This is the layer of a vacuum gripper that touches the packs, glued under a 10 mm foam pad of 196 × 150 mm with 5 mm corners. Seen from the centre, the pad has 18 mm wells on a 28 mm grid, six along the length and five across, without the four at (±70, ±56) mm. Above the pad, a 1 mm nozzle in the suction plate joins each well to the common vacuum chamber. It must seal on slightly uneven film at 0.6 bar of vacuum and hold 1 kg while it is lifted or swung at 100 m/s²; it wears and is wiped daily, and new robots alone take 300 a year.

Each well has to seal by itself, so that one lying over a crease does not empty its neighbours. Closed-cell foam does its share, because air cannot creep sideways through it, and it does not soak up water when wiped. The wells still meet in the chamber, and there the nozzles throttle the air that a leaking well lets in.

The holes repeat the pad's 18 mm, so the well has no step and keeps its full area: 254 mm² × 0.06 MPa = 15 N each, about 400 N from all 26. Lifting needs 110 N. Swinging needs 100 N sideways, a friction coefficient of about 0.26.

Between holes there are 10 mm of foam, and at least 10 mm to the edge, as sealing lands. The skin is 5 mm thick.

Outline and holes are cut in one stroke with a steel-rule die. That is cheap enough for a wearing part and gives every spare the same pattern.

CAD program (CadQuery, mm):

```python
"""Foam skin."""

import math
import cadquery as cq

GRIPPER, GRIPPER_CORNER = (196, 150), 5
SKIN_T = 5
KNOBS = [(x, y) for x in (-70, 70) for y in (-48, 48)]
KNOB_BOSS = 14
SUCTION_GRID = (28, 28, 6, 5)
FOAM_HOLE = 18


def grid(dx, dy, nx, ny):
    """Points of a grid centred on the origin."""
    return [((i - (nx - 1) / 2) * dx, (j - (ny - 1) / 2) * dy) for i in range(nx) for j in range(ny)]


SUCTION_AT = [point for point in grid(*SUCTION_GRID) if min(math.dist(point, knob) for knob in KNOBS) > KNOB_BOSS]
thickness = SKIN_T

result = (
    cq.Workplane("XY")
    .rect(*GRIPPER)
    .extrude(thickness)
    .edges("|Z")
    .fillet(GRIPPER_CORNER)
    .faces(">Z")
    .workplane(origin=(0, 0, thickness))
    .pushPoints(SUCTION_AT)
    .hole(FOAM_HOLE)
)
```
